A ring piston drives a pneumatic swivel unit: it slides 10 mm without turning, while the shaft through it turns 180°. Heights are from the divider that closes the 25 mm cylinder below. A steel sleeve is fixed on top of the piston by a male M20 × 1 spigot, 5.5 mm long; its 24 mm shoulder stands at 13.5 in the lowest position and 23.5 in the highest. The shaft is 7.96 mm across up to 14.5, where it widens to 16 mm in a cone 30° off the flat. Air holes of 2 mm enter the cylinder wall at 3.0 and 21.5 and must stay open at both ends of travel. The piston also carries a ring magnet, 22 × 16 × 3 mm, near its lower end for position switches. Air at 8 bar loads it with 353 N, at up to 80 °C. 800 are needed a year.

I turn it from 6061, which is light and doesn't disturb the magnet's field. It is 13 mm high, which leaves 0.5 mm over the divider at the lowest position.

The land is 24.8 mm across with an O-ring for the bore; a second O-ring seals on the shaft. Above the land the outside drops to 23 mm, so that the upper air hole stays open at the top of the stroke. Below it, the 22 mm magnet leaves a ring of space in front of the lower hole.

The shaft's cone would strike a flat floor, so the inside opens in a matching cone from 8.1 mm to the M20 socket. Between the outer seal groove and the thread's run-out, 1.05 mm of wall remains.

The magnet sits on a 15.5 mm boss, which leaves 0.25 mm all round for elastic glue: the aluminium grows with heat more than the brittle ring.

CAD program (build123d, mm):

```python
"""Swivel piston. A ring piston; the shaft guides it. Its top is relieved outside for the upper air hole, and inside for the shaft's cone.

Z runs up from the piston's lower end, which stands 0.5 over the divider in the lowest position and 10.5 in the highest."""

import math
from build123d import *

PLAY = 0.04  # of a running or slip fit; it comes off the shaft
LEAD = 0.3  # lead-in chamfer
MOVING = {1: (0.87, 1.2), 1.5: (1.3, 2)}  # sliding O-rings, by cord: depth and width of the groove, for a squeeze of only 13%, which keeps their drag low
SWIVEL_BORE = 25
SHAFT_D = 8
CAM_CONE = 30
CONE_SLOPE = math.tan(math.radians(CAM_CONE)) / 2  # rise for each millimetre of diameter
SPIGOT, SPIGOT_L, RELIEF_W = 20, 5.5, 1.5
PISTON_H = 13
PISTON_D = SWIVEL_BORE - 0.2
PISTON_TOP_D = 23
PISTON_BOSS_H, PISTON_LAND_TOP, PISTON_BORE = 3.5, 9.5, SHAFT_D + 0.1
PISTON_SEAL_Z, PISTON_INNER_SEAL_Z = 6.8, 1.7
SWIVEL_MAGNET = (22, 16, 3)
MAGNET_PLAY = 0.5  # in the magnet's bore: its seat grows with heat, and the brittle ring doesn't
MAGNET_BOSS_D = SWIVEL_MAGNET[1] - MAGNET_PLAY


def chamfered(profile):
    """The corners (diameter, z) of a turned profile; a third number chamfers that corner."""
    corners = []
    for k, (d, z, *edge) in enumerate(profile):
        if not edge:
            corners.append((d, z))
            continue
        for other in (profile[k - 1], profile[(k + 1) % len(profile)]):
            part = edge[0] / math.hypot((other[0] - d) / 2, other[1] - z)
            corners.append((d + (other[0] - d) * part, z + (other[1] - z) * part))
    return corners


def section(profile):
    """The half section of a turned profile."""
    return Face(Wire.make_polygon([(d / 2, 0, z) for d, z in chamfered(profile)]))


def outer_gland(bore, groove, z):
    """Root diameter, start and end of an O-ring's groove on a piston."""
    depth, width = groove
    return bore - 2 * depth, z - width / 2, z + width / 2


def inner_gland(shaft, groove, z):
    """Root diameter, start and end of an O-ring's groove round a shaft."""
    depth, width = groove
    return shaft - PLAY + 2 * depth, z - width / 2, z + width / 2


class Groove(BasePartObject):
    """A groove round Z, from a face of diameter d to its root."""

    def __init__(self, d, root, start, end):
        super().__init__(Solid.revolve(section([(d, start), (root, start), (root, end), (d, end)]), 360, Axis.Z), mode=Mode.SUBTRACT)


PISTON_SOCKET_Z = PISTON_H - SPIGOT_L - RELIEF_W
PISTON_CONE_D = PISTON_BORE + (PISTON_SOCKET_Z - PISTON_BOSS_H) / CONE_SLOPE
PISTON_OUTSIDE = [(MAGNET_BOSS_D, 0, LEAD), (MAGNET_BOSS_D, PISTON_BOSS_H), (PISTON_D, PISTON_BOSS_H), (PISTON_D, PISTON_LAND_TOP, 0.5),
                  (PISTON_TOP_D, PISTON_LAND_TOP), (PISTON_TOP_D, PISTON_H, LEAD)]
PISTON_INSIDE = [(SPIGOT, PISTON_H), (SPIGOT, PISTON_SOCKET_Z), (PISTON_CONE_D, PISTON_SOCKET_Z), (PISTON_BORE, PISTON_BOSS_H), (PISTON_BORE, 0)]
PISTON_GLAND, PISTON_INNER_GLAND = outer_gland(SWIVEL_BORE, MOVING[1.5], PISTON_SEAL_Z), inner_gland(SHAFT_D, MOVING[1.5], PISTON_INNER_SEAL_Z)
SOCKET_RELIEF = (SPIGOT + 0.3, PISTON_SOCKET_Z, PISTON_SOCKET_Z + RELIEF_W)

with BuildPart() as piston:
    revolve(section(PISTON_OUTSIDE + PISTON_INSIDE), Axis.Z)
    Groove(SWIVEL_BORE, *PISTON_GLAND)
    Groove(0, *PISTON_INNER_GLAND)
    Groove(0, *SOCKET_RELIEF)

result = piston.part
```
